A bearing block has to be joined to the corner of a trolley frame built from slotted profile, and this part lies flat between them. The datum is the middle of the block's top, which is 38 mm along x by 20 along y, with M5 threads at x = ±11; x points to the trolley's middle and y inboard. Above lie two 40 mm wide members with 8 mm slots for M6 sliding nuts. One runs along x, centred on y = 0, and starts at x = 2.5. The other runs along y, centred on x = -17.5. The block pushes up with as much as 300 N and must not twist on the frame. The trolley is used indoors, and 300 of these are needed a year.

The block sits almost under the joint of the two members, so the plate takes hold of both. It is an L, 95 × 60 mm, with one 6.6 mm hole under each slot.

The hole at x = 35 lies well clear of the block's end. The other is at x = -17.5, y = 15.5. There a 10 mm M6 head reaches in to y = 10.5 and passes the block's side by 0.5 mm, which is as near to the block as it can go.

The M5 screws come from above, and their countersinks are 2.85 mm deep, so the frame lies flat on the plate. That needs more than thin sheet, and 5 mm S235 leaves 2.15 mm under the heads. The outline and holes are laser-cut, the seats countersunk, and the plate is powder coated. All corners are rounded at 3 mm.

The part in CadQuery (millimetres):

```python
"""Right axle plate."""

import cadquery as cq

PROFILE = 40
HALF = PROFILE / 2
CLEAR = {3: 3.4, 4: 4.5, 5: 5.5, 6: 6.6, 8: 9}  # clearance holes
PLATE = 5
BASE_L = 550
CROSS_X = BASE_L / 2 - HALF
WHEELBASE = 475
BLOCK_SCREWS = 22
AXLE_PLATE_L, AXLE_PLATE_W, AXLE_PLATE_TAB = 95, 60, 42
AXLE_PLATE_HOLES = [(35, 0), (WHEELBASE / 2 - CROSS_X, -15.5)]  # toward the trolley's middle, and outward

hand = -1

end, tab, inner = AXLE_PLATE_L / 2, AXLE_PLATE_TAB - AXLE_PLATE_L / 2, HALF - AXLE_PLATE_W
outline = [(-end, HALF), (end, HALF), (end, -HALF), (tab, -HALF), (tab, inner), (-end, inner)]
screws = [(-BLOCK_SCREWS / 2, 0), (BLOCK_SCREWS / 2, 0)]

plate = (
    cq.Workplane("XY")
    .polyline([(u, hand * v) for u, v in outline])
    .close()
    .extrude(PLATE)
    .edges("|Z")
    .fillet(3)
    .faces(">Z")
    .workplane(origin=(0, 0, PLATE))
    .pushPoints([(u, hand * v) for u, v in AXLE_PLATE_HOLES])
    .hole(CLEAR[6])
    .faces(">Z")
    .workplane(origin=(0, 0, PLATE))
    .pushPoints(screws)
    .cskHole(CLEAR[5], 2.24 * 5, 90)  # seats for ISO 10642 heads
)

result = plate
```
